This part runs along a desktop mill's crossbeam and carries its 3 kg head; sizes are from the feed screw's axis at mid-part. Four guide blocks with M3 threads, 20 mm apart in height and 15 mm along, seat 1.7 mm behind it, 28 mm sideways and 27 mm up and down; a nut holder, 40 mm high and 14 mm along, seats 9.7 mm in front by M4 screws 16 mm up and down, with nut flanges 26 mm across; the head's back, 29 mm in front, has M4 holes 16 mm sideways and, for 3 mm dowels midway, a close hole above and a 4 mm one below, centred 0.5 mm to the right so that it touches its dowel on one side, all 44.75 mm up and down, reached through gaps from 39.5 to 50 mm. Cuts put 20 N on a tool 93 mm in front, 106 mm below; travel is 227.4 mm between buffers 320 mm apart; a switch behind senses steel 15.8 mm right, 44.75 mm up; 200 yearly.

Guide blocks, nut holder and head need parallel seats at three depths, so I mill one block of 6061 aluminium and anodise it. The largest tipping moment from the cut, 20 × 141 N mm, puts 52 N on each rail across their 54 mm spacing.

The buffers leave 320 − 227.4 = 92.6 mm for the width. The body is 22 mm deep, so long M3 screws pass through it from the front into the guide blocks.

A channel 27.5 mm high runs its full width for the nut flanges, and a 16 mm wide one crosses it for the holder. A groove in the floor lets the flanges dip below the holder's seat.

Two ribs, each 8 mm high, project 8.7 mm forward through the gaps, with 1.2 mm to spare on either side. They hold the M4 threads and pressed dowels for the head.

A reamed hole behind the upper rib takes the switch's steel pin.

CAD program (CadQuery, mm):

```python
"""X carriage. Its two ribs pass above and below the beam's cover."""

from math import radians, tan
import cadquery as cq

BEAM_T = 2.28
SHEET = 3.04
PITCH = {3: 0.5, 4: 0.7, 5: 0.8, 6: 1, 8: 1.25}  # ISO coarse threads
CLEAR = {3: 3.4, 4: 4.5, 5: 5.5}  # ISO 273 medium
EDGE = 0.4  # broken edges and lead-ins
BUFFER_H = 3
DOWEL_D = 3
DOWEL_L = 12
DOWEL_OUT = 3
PIN_GRIP = 0.01
REAMED_PAST = 2
MGN12 = dict(w=12, h=8, pitch=25, seat=3.5, block_w=27, block_l=34.7, top=13, lift=3, across=20, along=15, deep=3.5)
X_TRAVEL = 227.4
HOUSING_WALL = 12
HOLDER_L = 14
HOLDER_FOOT = 9.7
HOLDER_SCREW = 16
NUT_WINDOW = 20  # the nuts' flanges reach past the holder's foot
TARGET_D, TARGET_L, TARGET_OUT = 5, 12, 3  # steel pin in the aluminium carriage, which the switch sees
X_AXIS_Y = 187
BEAM_L = 350
BEAM_BACK = 17
BEAM_INSIDE = BEAM_BACK - BEAM_T
SIGHT_X = 129.5
END_T = HOUSING_WALL
X_RAIL_Z = 27
X_BLOCK_X = 28
Z_AXIS_Y = 134
FRAME_INSIDE = 21
FRAME_BACK = FRAME_INSIDE + SHEET
RIB_Z, RIB_H, FRAME_SCREW_X = 44.75, 8, 16
FRAME_DOWELS = [(0, RIB_Z), (0, -RIB_Z)]  # keep Z square to X
X_TARGET_AT = (SIGHT_X - X_TRAVEL / 2, RIB_Z)
CARRIAGE_W = BEAM_L - 2 * (END_T + BUFFER_H) - X_TRAVEL
CARRIAGE_FRONT, CARRIAGE_PADS, CARRIAGE_T = Z_AXIS_Y + FRAME_BACK - X_AXIS_Y, BEAM_INSIDE - MGN12["top"], 22
CARRIAGE_FACE = CARRIAGE_PADS - CARRIAGE_T
CARRIAGE_CHANNEL, CARRIAGE_GROOVE, CARRIAGE_CROSS = 27.5, -14, HOLDER_L + 2
SIDES = (-1, 1)


def plane_at(y):
    """The XZ workplane at y; it faces the front."""
    return cq.Workplane("XZ", origin=(0, y, 0))


def turned(points):
    """A cutter with this profile of (radius, height), turned about Z."""
    return cq.Workplane("XZ").polyline(points).close().revolve(360, (0, 0), (0, 1)).val()


def blind_thread(d, depth):
    """Tapped hole, drilled three pitches deeper than its thread."""
    r = (d - PITCH[d]) / 2
    drilled = depth + 3 * PITCH[d]
    return turned([(0, 0), (d / 2, 0), (d / 2, -depth), (r, -depth), (r, -drilled), (0, -drilled - r / tan(radians(59)))])


def pin_seat(d, depth):
    """Blind reamed hole for a pin that is pressed in so deep."""
    r = (d - PIN_GRIP) / 2
    reamed = depth + REAMED_PAST
    return turned([(0, 0), (r + EDGE, 0), (r, -EDGE), (r, -reamed), (0, -reamed - r / tan(radians(59)))])


def block_holes(guide):
    return [(a * guide["across"] / 2, b * guide["along"] / 2) for a in SIDES for b in SIDES]


high = 2 * RIB_Z + RIB_H
block_screws = [(k * X_BLOCK_X + v, s * X_RAIL_Z + u) for s in SIDES for k in SIDES for u, v in block_holes(MGN12)]
frame_screws = [(k * FRAME_SCREW_X, s * RIB_Z) for s in SIDES for k in SIDES]

frame_thread = blind_thread(4, 9)
dowel_seat = pin_seat(DOWEL_D, DOWEL_L - DOWEL_OUT)
target_seat = pin_seat(TARGET_D, TARGET_L - TARGET_OUT)

carriage = (
    plane_at(CARRIAGE_PADS)
    .rect(CARRIAGE_W, high)
    .extrude(CARRIAGE_PADS - CARRIAGE_FRONT)
    .copyWorkplane(plane_at(CARRIAGE_FACE))
    .rect(CARRIAGE_W, 2 * RIB_Z - RIB_H)
    .cutBlind(CARRIAGE_FACE - CARRIAGE_FRONT)
    .copyWorkplane(plane_at(CARRIAGE_PADS))
    .rect(CARRIAGE_W, CARRIAGE_CHANNEL)
    .cutBlind(CARRIAGE_PADS + HOLDER_FOOT)
    .copyWorkplane(plane_at(CARRIAGE_PADS))
    .rect(CARRIAGE_CROSS, high)
    .cutBlind(CARRIAGE_PADS + HOLDER_FOOT)
    .copyWorkplane(plane_at(-HOLDER_FOOT))
    .rect(CARRIAGE_W, NUT_WINDOW)
    .cutBlind(-HOLDER_FOOT - CARRIAGE_GROOVE)
)
carriage = (
    carriage.copyWorkplane(plane_at(CARRIAGE_FACE))
    .pushPoints(block_screws)
    .circle(CLEAR[3] / 2)
    .cutBlind(-CARRIAGE_T)
    .copyWorkplane(plane_at(CARRIAGE_FACE))
    .pushPoints([(0, s * HOLDER_SCREW) for s in SIDES])
    .circle(4 / 2)
    .cutBlind(CARRIAGE_FACE + HOLDER_FOOT)
    .copyWorkplane(plane_at(CARRIAGE_FRONT))
    .pushPoints(frame_screws)
    .cutEach(lambda loc: frame_thread.moved(loc), True)
    .copyWorkplane(plane_at(CARRIAGE_FRONT))
    .pushPoints(FRAME_DOWELS)
    .cutEach(lambda loc: dowel_seat.moved(loc), True)
    .copyWorkplane(cq.Workplane("ZX", origin=(0, CARRIAGE_PADS, 0)))
    .pushPoints([(X_TARGET_AT[1], X_TARGET_AT[0])])
    .cutEach(lambda loc: target_seat.moved(loc), True)
)

result = carriage
```
